This link in a patrol robot's camera neck holds two servo joints on parallel axes 96 mm apart; each servo is 68 mm across and 64 mm long with plugs 12 mm longer, has a 40 mm output horn and four M3 threads on a 56 mm circle, and peaks at 54 N m. Measured from the neck's middle plane, the servos' faces lie 43.2 mm to the left, the neighbouring forks' inner faces 58.9 mm to each side, and on the right a 12 mm pin reaches in from each fork to 41.2 mm and runs in a flanged ball bearing of 12 x 21 x 5 mm. The head's fork swings over the upper axis, and the screw heads under it hang down to 58 mm above that axis; the link works outdoors, and 50 are needed a year.

Two servos side by side, each held on one face and steadied by a bearing opposite, ask for a channel. I fold it from 3.42 mm aluminium 5052, which bends well and is light at the end of a neck. It is 93.3 mm wide outside, so 86.5 mm inside takes servo and plugs (76 mm) with 10 mm left for leads.

The left cheek has 41 mm holes for the horns and countersunk screw holes, so nothing stands in the fork's way. The right cheek has 21 mm bearing seats. These holes are finished after folding, because bends scatter too much for two axes. The cheeks are 72 mm wide; across a horn hole 54 N m gives about 22 MPa, even if one cheek takes it all. The front web stops 28 mm above the upper axis, which keeps its corner 55.6 mm from that axis, inside the head fork's 58. Three slots, 7 mm wide, run down the web.

CAD program (FreeCAD, mm):

```python
"""Upper link."""

import math
import FreeCAD as App
import Part
from FreeCAD import Vector

GA10 = 3.42
CLEAR = {3: 3.4, 4: 4.5, 5: 5.5, 6: 6.6, 8: 9}
SEAT_FIT = 0.015
MAST = (101.6, 88.9)
MAST_WALL = 3.175
NECK_LINKS = (186, 96, 96)
CHEEK_GAP, SPACER, LINK_BEND = 2.2, 10, 4.5  # a fork may come out 1 narrow or wide: its idler pin floats
LOWER_X = MAST[0] / 2 - MAST_WALL + CHEEK_GAP + 2 * GA10  # outer faces of the links
UPPER_X = LOWER_X - SPACER
SERVO_PCD = 56
HORN_D = 40
IDLER_SEAT = 21
NECK_SLOTS = (-25, 0, 25)
NECK_SLOT_W = 7

X_AXIS = Vector(1, 0, 0)


def outline(corners):
    """A face in XY through corners (u, v) or (u, v, radius)."""
    points, ends = [Vector(c[0], c[1], 0) for c in corners], []
    for k, (corner, p) in enumerate(zip(corners, points)):
        if len(corner) < 3:
            ends.append((p, None, p))
            continue
        r = corner[2]
        a = (points[k - 1] - p).normalize()
        b = (points[(k + 1) % len(points)] - p).normalize()
        half = a.getAngle(b) / 2
        run = r / math.tan(half)
        middle = p + (a + b).normalize() * (r / math.sin(half) - r)
        ends.append((p + a * run, middle, p + b * run))
    edges = []
    for (start, middle, end), following in zip(ends, ends[1:] + ends[:1]):
        if middle is not None:
            edges.append(Part.Arc(start, middle, end).toShape())
        edges.append(Part.LineSegment(end, following[0]).toShape())
    return Part.Face(Part.Wire(edges))


def circle_of(pcd, count, start=45, at=(0, 0)):
    turns = [math.radians(start + 360 * k / count) for k in range(count)]
    return [(at[0] + pcd / 2 * math.cos(t), at[1] + pcd / 2 * math.sin(t)) for t in turns]


def drill(x, at, d, wall):
    """A hole along x, through a wall whose +x face is at x."""
    return Part.makeCylinder(d / 2, wall + 2, Vector(x - wall - 1, *at), X_AXIS)


def countersink(x, at, m, wall):
    """A through hole for an ISO 10642 screw."""
    head, hole = 1.12 * m, CLEAR[m] / 2
    cone = Part.makeCone(hole, head, head - hole, Vector(x - head + hole, *at), X_AXIS)
    return [drill(x, at, 2 * hole, wall), cone]


def joint_seat(x, wall, at, m=3):
    """In the inner link: the servo's horn and screws on the left, the idler's bearing on the right."""
    tools = [drill(x, at, HORN_D + 1, wall)]
    for spot in circle_of(SERVO_PCD, 4, at=at):
        tools += countersink(x, spot, m, wall)
    tools.append(drill(wall - x, at, IDLER_SEAT - SEAT_FIT, wall))
    return tools


def link_blank(x, web_y, far_y, cheek):
    """A channel with its web at web_y and its cheeks, cut to their outline, reaching toward far_y."""
    inner_x, inner_y = x - GA10, web_y + GA10
    channel = outline([
        (x, far_y), (x, web_y, LINK_BEND + GA10), (-x, web_y, LINK_BEND + GA10), (-x, far_y),
        (-inner_x, far_y), (-inner_x, inner_y, LINK_BEND), (inner_x, inner_y, LINK_BEND), (inner_x, far_y),
    ])
    channel.translate(Vector(0, 0, -60))
    profile = outline(cheek)
    # u along y, v along z
    profile.Placement = App.Placement(Vector(-x - 1, 0, 0), App.Rotation(Vector(1, 1, 1), 120))
    return channel.extrude(Vector(0, 0, 320)).common(profile.extrude(Vector(2 * x + 2, 0, 0)))


def neck_slot(x, y, z, w, h, depth):
    """An upright slot centred on x and z, cut from y along +y."""
    r, run = w / 2, (h - w) / 2
    a, b = Vector(x - r, y, z - run), Vector(x + r, y, z - run)
    c, d = Vector(x + r, y, z + run), Vector(x - r, y, z + run)
    wire = Part.Wire([
        Part.Arc(a, Vector(x, y, z - h / 2), b).toShape(),
        Part.LineSegment(b, c).toShape(),
        Part.Arc(c, Vector(x, y, z + h / 2), d).toShape(),
        Part.LineSegment(d, a).toShape(),
    ])
    return Part.Face(wire).extrude(Vector(0, depth, 0))


web, long = -48, NECK_LINKS[2]
link = link_blank(UPPER_X, web, 50, [(web - 1, 21), (-36, 21), (-36, -36, 35), (36, -36, 35), (36, long + 36, 35), (-20, long + 36, 20), (-36, long + 28), (web - 1, long + 28)])
for x in NECK_SLOTS:
    link = link.cut(neck_slot(0.85 * x, web - 1, 76, NECK_SLOT_W, 78, GA10 + 2))
for z in (0, long):
    for tool in joint_seat(UPPER_X, GA10, (0, z)):
        link = link.cut(tool)

result = link
Part.show(result)
```
